Inside each torso joint of a robot, a cable leaves a thin tube that turns slowly with the joint. This part ends the tube. It must hold an encoder ring on it and keep the cable from chafing. Heights are from the tube's shoulder.

- The magnetic encoder ring is 28 mm across and 2 mm thick, with a 14 mm bore, and rests on the shoulder.
- The tube has an external thread M14 × 0.5, ends at 5 mm and has a 12 mm bore.
- The cable is 7.6 mm thick, bends out sideways at the mouth and twists with the joint.
- A fixed circuit board with a 20 mm hole surrounds the part from 3.5 to 5.1 mm.
- Nothing may stand higher than 10 mm.
- The ring must come off for service.
- The yearly need is 25.

A small nut with a rounded mouth does both jobs. Brass turns to a smooth surface that is kind to the cable, and it does not disturb the magnetic ring beside it.

The outside is 18.8 mm, which leaves 0.6 mm to the fixed board. The bush is 6 mm high and presses the ring onto its shoulder. Its thread is 2.5 mm long, five turns, enough for a ring that only turns slowly. A relief above the thread leaves 0.7 mm over the tube's end, so the bush tightens on the ring and not on the tube.

At the top the bore narrows to the tube's 12 mm and covers its end. The 0.7 mm gap leaves the lower edge of this lip bare to the twisting cable, which a sharp edge would chafe, so it has a 0.2 mm chamfer. The mouth is rounded with a 2 mm radius where the cable bends out.

Two flats, 17 mm apart and 2.5 mm high, take a thin spanner. Bore and thread are cut first; then the piece is turned round for the mouth, and the flats are milled.

The part in OpenSCAD (millimetres):

```openscad
// Mouth bush. Screws onto the cable tube, clamps the output encoder's ring, and rounds the mouth where the wires bend out.
// The tube's shoulder lies at z = ENCODER_Z, which is 116.

$fn = 96;
eps = 0.01;

BELL_Z = 87.5;
BELL_T = 9;
BRAKE_Z = BELL_Z + BELL_T;
BRAKE_FLANGE = 3;
PILLAR_H = 20;
DRIVE_Z = BRAKE_Z + BRAKE_FLANGE + PILLAR_H;
ENCODER_Z = DRIVE_Z - 3.5;
ENCODER_T = 2;
OUTPUT_RING = [7, 14];
TUBE_BORE = 6;
TUBE_TOP = DRIVE_Z + 1.5;
MOUTH_Z = ENCODER_Z + ENCODER_T;
MOUTH_TOP = TUBE_TOP + 3;
MOUTH_R = 9.4;
MOUTH_BLEND = 2;
MOUTH_FLATS = 17;
MOUTH_FLAT_H = 2.5;
MOUTH_CHAMFER = 0.3;
BORE_CHAMFER = 0.2;
MOUTH_THREAD = OUTPUT_RING[0];
MOUTH_RELIEF = [TUBE_TOP - 0.5, TUBE_TOP + 0.7];
MOUTH_SECTION = [
    [MOUTH_THREAD, MOUTH_Z],
    [MOUTH_R - MOUTH_CHAMFER, MOUTH_Z],
    [MOUTH_R, MOUTH_Z + MOUTH_CHAMFER],
    [MOUTH_R, MOUTH_TOP - MOUTH_CHAMFER],
    [MOUTH_R - MOUTH_CHAMFER, MOUTH_TOP],
    // the rounded mouth
    for (i = [0 : $fn / 4])
        let (a = 90 + i * 360 / $fn)
        [TUBE_BORE + MOUTH_BLEND * (1 + cos(a)), MOUTH_TOP - MOUTH_BLEND * (1 - sin(a))],
    // the gap over the tube leaves this edge bare to the cable
    [TUBE_BORE, MOUTH_RELIEF[1] + BORE_CHAMFER],
    [TUBE_BORE + BORE_CHAMFER, MOUTH_RELIEF[1]],
    [MOUTH_THREAD + 0.15, MOUTH_RELIEF[1]],
    [MOUTH_THREAD + 0.15, MOUTH_RELIEF[0]],
    [MOUTH_THREAD, MOUTH_RELIEF[0]]
];


module bush() {
    difference() {
        rotate_extrude()
            polygon(MOUTH_SECTION);
        for (a = [0, 180])
            rotate([0, 0, a])
                translate([MOUTH_FLATS / 2, -MOUTH_R, MOUTH_TOP - MOUTH_FLAT_H])
                    cube([MOUTH_FLATS / 2, 2 * MOUTH_R, MOUTH_FLAT_H + eps]);
    }
}

bush();
```
